Design the bracket that holds a payload rail under a drone's belly. The rail is a 12 mm carbon tube with a 1 mm wall; its axis runs fore and aft, 52 mm below the belly. Two M3 screws come down through the belly, 7 mm to either side of the rail's axis. Four brackets share a 10 kg payload and a 0.7 kg camera gimbal, so a 2 g landing puts 53 N down and 26 N along the rail on each. The rail must slide out for replacement, and must not be crushed or slip. Yearly need: 480.

I make it a plate that stands across the rail, laser-cut from 5 mm 6061-T6. The bore is cut small and then drilled to 12.1 mm, so that it closes evenly on the thin tube. A 1.5 mm slit above the bore and an M3 pinch screw 10.5 mm over the rail's axis clamp it; slackening that one screw releases the bracket's grip.

The slit runs into a window, which saves mass and lets the two sides flex. What remains are two legs, 4 x 5 mm each. The 26 N along the rail bends them the weak way: 26 x 41 = 1.1 N m at the window's top, over 2 x 4 x 5² / 6 = 33 mm³, is 32 MPa.

An 11 mm band stays above the window, because the two M3 holes tapped into the top edge reach nearly 9 mm down.

The part in build123d (millimetres):

```python
"""Hanger. The origin lies on the rail's axis; y runs up to the belly and z along the rail. BELLY_Z and RAIL_Z are heights above the ground."""

from build123d import *

PITCH = {2: 0.4, 2.5: 0.45, 3: 0.5, 4: 0.7, 5: 0.8, 6: 1.0}
THICK = 5
BELLY_Z = 478
RAIL_D = 12
RAIL_Z = 426
HANGER_SCREW_X = 7
CLAMP_W = 24
PINCH_Z = 10.5
UP = (Align.CENTER, Align.CENTER, Align.MIN)
TO_X = Rot(0, 90, 0)
TO_Y = Rot(-90, 0, 0)
SIDES = (1, -1)
CUT = Mode.SUBTRACT


def outline(corners):
    """A flat shape through corners (x, y) or (x, y, radius)."""
    with BuildSketch(mode=Mode.PRIVATE) as shape:
        with BuildLine():
            Polyline(*[c[:2] for c in corners], close=True)
        make_face()
        for x, y, radius in (c for c in corners if len(c) == 3):
            fillet(shape.vertices().sort_by_distance((x, y, 0))[0], radius)
    return shape.sketch


def turned(corners, at=Location(), mode=Mode.ADD):
    """Revolves a half section of corners (r, z) about the z axis of a place."""
    revolve(at * (Plane.XZ * outline(corners)), Axis.Z.located(at), mode=mode)


def rod(d, z0, z1, *places, mode=Mode.ADD):
    """A round boss, or a bore, from z0 to z1 at each place."""
    with Locations(*[p * Pos(0, 0, z0) for p in places or [Location()]]):
        Cylinder(d / 2, z1 - z0, align=UP, mode=mode)


def tapped(d, depth, *places):
    """A blind tapped hole that runs down from each place, drilled two pitches deeper."""
    core, drilled = (d - PITCH[d]) / 2, depth + 2 * PITCH[d]
    for p in places:
        turned([(0, 0), (d / 2, 0), (d / 2, -depth), (core, -depth), (core, -drilled), (0, -drilled - 0.6 * core)], p, CUT)


HANGER_H, RAIL_SLIT, RAIL_BORE, RAIL_CUT_D = BELLY_Z - RAIL_Z, 1.5, RAIL_D + 0.1, RAIL_D - 0.5  # cut small, then drilled
PINCH = Pos(0, PINCH_Z, THICK / 2) * TO_X
HANGER_TAPS = [Pos(s * HANGER_SCREW_X, HANGER_H, THICK / 2) * TO_Y for s in SIDES]
RACK_TAP_DEPTH = 7


def hanger_profile():
    w = CLAMP_W / 2
    with BuildSketch(mode=Mode.PRIVATE) as s:
        add(outline([(w, HANGER_H), (-w, HANGER_H), (-w, 4, 6), (-7, -9.5, 8), (7, -9.5, 8), (w, 4, 6)]))
        add(outline([(w - 4, PINCH_Z + 4, 2), (w - 4, HANGER_H - 11, 2), (4 - w, HANGER_H - 11, 2), (4 - w, PINCH_Z + 4, 2)]), mode=CUT)
        Circle(RAIL_CUT_D / 2, mode=CUT)
        Rectangle(RAIL_SLIT, 2 * PINCH_Z, align=(Align.CENTER, Align.MIN), mode=CUT)
    return s.sketch


profile = hanger_profile()
taps = HANGER_TAPS

with BuildPart() as p:
    extrude(profile, THICK, dir=(0, 0, 1))
    rod(RAIL_BORE, 0, THICK, mode=CUT)
    rod(3, -CLAMP_W, 0, PINCH, mode=CUT)
    rod(3.2, 0, CLAMP_W, PINCH, mode=CUT)
    tapped(3, RACK_TAP_DEPTH, *taps)

result = p.part
```
